A ship's launch frame stands on a welded steel base. This beam closes the base's edge and holds the ends of its lengthwise beams in line.

Dimensions are from the beam's mid-length and the deck surface.
- The bay is 2,400 long, including a 10 mm plate at each end.
- The base's top is 450 above the deck. Pads 30 high, 720 apart, lie under the beam.
- The lengthwise beams butt against its back. On the other side 190 mm remain to the stern edge.
- Cross plates will be welded in at 360 either side of the middle and need solid metal behind them.
- The frame's main loads go down elsewhere; this beam sees boots, dropped gear and green water.
- Outdoors at sea. Six a year.

The job is a long, straight edge with a flat back, lightly loaded. A channel folded from 10 mm S355 does this in one piece; at six a year, cutting and folding need no special tooling.

It is 2,380 long, which leaves room for both end plates, and 420 high, which fills the space from pads to base top. The flanges are 150 wide, so they stay 40 mm inside the stern edge. The inner bend radius is 25, two and a half times the thickness, which this steel takes without cracking.

Three ovals of 400 × 200 in the web, 720 apart, take out 17 kg. Between them 320 mm of solid web remain, centred on the two cross plates.

The model, in build123d:

```python
"""Base beam. x runs along it from mid-length, y up from 240 above the deck, z from its back toward the stern edge."""

from functools import cache
from math import acos, atan2, cos, degrees, radians, sin
from build123d import *

BASE_H = 450
PAD = (350, 150, 30)
BEAM_L, BEAM_H, BEAM_FLANGE, BEAM_T, BEAM_BEND = 2380, BASE_H - PAD[2], 150, 10, 25
OVAL = (400, 200)
OVAL_PITCH = 720


def polar(r, angle):
    return r * cos(radians(angle)), r * sin(radians(angle))


def outline(*corners):
    """A face through corners, counter-clockwise: (u, v) is sharp, (u, v, r) an arc about that centre."""
    discs = [(Vector(c[0], c[1]), c[2] if len(c) > 2 else 0) for c in corners]
    sides = []
    for (p, r), (q, s) in zip(discs, discs[1:] + discs[:1]):
        normal = Vector(*polar(1, degrees(atan2((q - p).Y, (q - p).X) - acos((r - s) / (q - p).length))))
        sides.append((p + normal * r, q + normal * s, s))
    with BuildSketch() as face:
        with BuildLine():
            for (a, b, radius), following in zip(sides, sides[1:] + sides[:1]):
                Line(a, b)
                if radius:
                    TangentArc(b, following[0], tangent=b - a)
        make_face()
    return face.sketch


def folded_channel(length, width, flange, thickness, radius):
    """A channel from the brake: its web on z = 0, its length along x, both flanges toward +z."""
    with BuildPart() as part:
        with BuildSketch(Plane.YZ.offset(-length / 2)):
            for wall, mode in ((0, Mode.ADD), (thickness, Mode.SUBTRACT)):
                corner = width / 2 - thickness - radius
                add(outline((-corner, thickness + radius, thickness + radius - wall), (corner, thickness + radius, thickness + radius - wall), (width / 2 - wall, flange), (wall - width / 2, flange)), mode=mode)
        extrude(amount=length)
    return part.part


@cache
def make_base_beam():
    with BuildPart() as part:
        add(folded_channel(BEAM_L, BEAM_H, BEAM_FLANGE, BEAM_T, BEAM_BEND))
        with BuildSketch():
            with GridLocations(OVAL_PITCH, 0, 3, 1):
                SlotOverall(*OVAL)
        extrude(amount=BEAM_T, mode=Mode.SUBTRACT)
    return part.part


result = make_base_beam()
```
